Carries a robotic mower's blade motor and slides 30 up and down as a ring gear turns round it. Datum: cutter axis, x forward, z from the lawn at 40 mm cut, mm. Travel -10 to +20.

- Motor: 48 × 62, on z 61; nose 22 × 2.5; O-ring 42×1.5 beneath; six M4 holes on a 35 circle.
- Shield: against z 57.5; three of the screws hold it. It clamps a bellows bead, 2 thick, radius 28.4, to 1.55.
- Guides: 62.4 holes at z 106 to 109.5 and 140 to 143.5, slots 4.4 wide at ±y to radius 34.7 and 36.4. The upper one clears radius 34 over 34 width at ±x.
- Ring gear: z 143.5 to 157, nine right-hand starts, lead 60, radius 31.3 to 34, teeth 3.2 thick at 32.3. At the top setting it needs a stop 0.1 below it, for timing.
- Lid: z 200.5.
- 200 N up; 1.9 N m.
- 30,000 yearly.

The cup is slide, screw and motor mount together. PA6-GF30 is stiff enough for all three and costs far less than aluminium with a cut thread.

It is a tube 62 mm across with a 3.5 mm floor. The thread stands only on the ±x sides, 32 mm wide, and the two keys on the ±y sides. Two slides can then form the whole outside, while a core forms the inside. The rows of thread alternate between the two sides, eleven in all.

The keys are 4 mm wide and keep the cup from turning: 1.9 N m is about 29 N on each. Their heads reach out to radius 36 and end at z 123.4. Raised by 20 mm they stand 0.1 mm under the ring gear, which gives the fitter his stop for timing.

The top at z 172 stays 8.5 mm below the lid at the highest setting. A groove in the floor holds the O-ring, and a step under its rim takes the bellows' bead.

The part in CadQuery (millimetres):

```python
"""Motor cup."""

import math
import cadquery as cq

WALL = 3.5
BEAD_GAP = 1.55
BEAD_R = (28.4, 45.8)
CUT_RANGE = (-10, 20)
CUP_R, CUP_FOOT, CUP_TOP, KEY_WIDE, KEY_R, KEY_FOOT = 31, 57.5, 172, 4, 34.3, 84
LEAD = 60
STARTS = 9
THREAD_R = 33.6
NUT_Z = 150
THREAD_ROWS = 11
THREAD_WIDE = 32
TRAY_Z = 140
TRAY_TOP = TRAY_Z + WALL
KEY_HEAD_R, KEY_HEAD_Z = 36, (120, TRAY_TOP - CUT_RANGE[1] - 0.1)  # run down onto the keys' heads, the ring gear is timed for the pinion at its upper stop
BLADE_MOTOR_PCD = 35
MOTOR_SEAL = (42, 1.5)
SEAL_GROOVE = 1.15


def tan(degrees):
    return math.tan(math.radians(degrees))


def polar(r, degrees):
    return r * math.cos(math.radians(degrees)), r * math.sin(math.radians(degrees))


def turned(profile):
    """A solid of revolution from points (radius, place along the axis)."""
    return cq.Workplane("XZ").polyline(profile).close().revolve(360, (0, 0, 0), (0, 1, 0))


def helical(section, start, end, z):
    """A stretch of right-hand thread between two angles; section is (radius, height), and z its height at angle 0."""
    angles = [start + (end - start) * k / 6 for k in range(7)]
    wires = [
        cq.Wire.makePolygon([cq.Vector(*polar(r, a), z + h + LEAD * a / 360) for r, h in section], close=True)
        for a in angles
    ]
    return cq.Workplane(obj=cq.Solid.makeLoft(wires))


def thread_section(r0, r1, half):
    """A flank of 20 degrees from its root at r0 to its crest at r1; half is half its thickness at the root."""
    crest = half - abs(r1 - r0) * tan(20)
    return [(r0, -half), (r1, -crest), (r1, crest), (r0, half)]


pitch, rebate, floor = LEAD / STARTS, CUP_FOOT + BEAD_GAP, CUP_FOOT + WALL
column = cq.Workplane("YZ", origin=(20, 0, 125)).rect(THREAD_WIDE, 250).extrude(20, taper=2)
tooth = helical(thread_section(CUP_R - 0.6, THREAD_R, 2.24), -36, 36, NUT_Z - 3 * pitch).intersect(column)

cup = turned([
    (0, CUP_FOOT), (BEAD_R[0] - 1.6, CUP_FOOT), (BEAD_R[0] - 1.4, rebate), (CUP_R - 0.6, rebate),
    (CUP_R - 0.2, rebate + 1.2), (CUP_R, KEY_FOOT), (CUP_R, KEY_HEAD_Z[0]),
    (CUP_R - 0.1, CUP_TOP - 0.8), (CUP_R - 0.5, CUP_TOP), (0, CUP_TOP),
])
for k in range(THREAD_ROWS):  # in turn on the one side and the other
    cup = cup.union(tooth.rotate((0, 0, 0), (0, 0, 1), 180 * (k + 1)).translate((0, 0, k * pitch / 2)))
for r, z in ((KEY_R, KEY_FOOT), (KEY_HEAD_R, KEY_HEAD_Z[0])):
    cup = cup.union(cq.Workplane("XY", origin=(0, 0, z)).rect(KEY_WIDE, 2 * r).extrude(KEY_HEAD_Z[1] - z))

bore_r, bore_top = CUP_R - 2.2, CUP_TOP + 1
bore = turned([(0, floor), (bore_r - (bore_top - floor) * tan(0.5), floor), (bore_r, bore_top), (0, bore_top)])
cup = cup.cut(bore.faces("<Z").edges().fillet(WALL / 2))

# for the O-ring under the motor
groove = (
    cq.Workplane("XY", origin=(0, 0, floor - SEAL_GROOVE))
    .circle((MOTOR_SEAL[0] + 3.8) / 2)
    .circle((MOTOR_SEAL[0] - 0.2) / 2)
    .extrude(SEAL_GROOVE + 1)
)
base = cq.Workplane("XY", origin=(0, 0, CUP_FOOT))
motor_hole = base.circle(11.1).extrude(WALL)
motor_screws = base.polarArray(BLADE_MOTOR_PCD / 2, 0, 360, 6).circle(2.25).extrude(WALL)

result = cup.cut(groove).cut(motor_hole).cut(motor_screws)
```
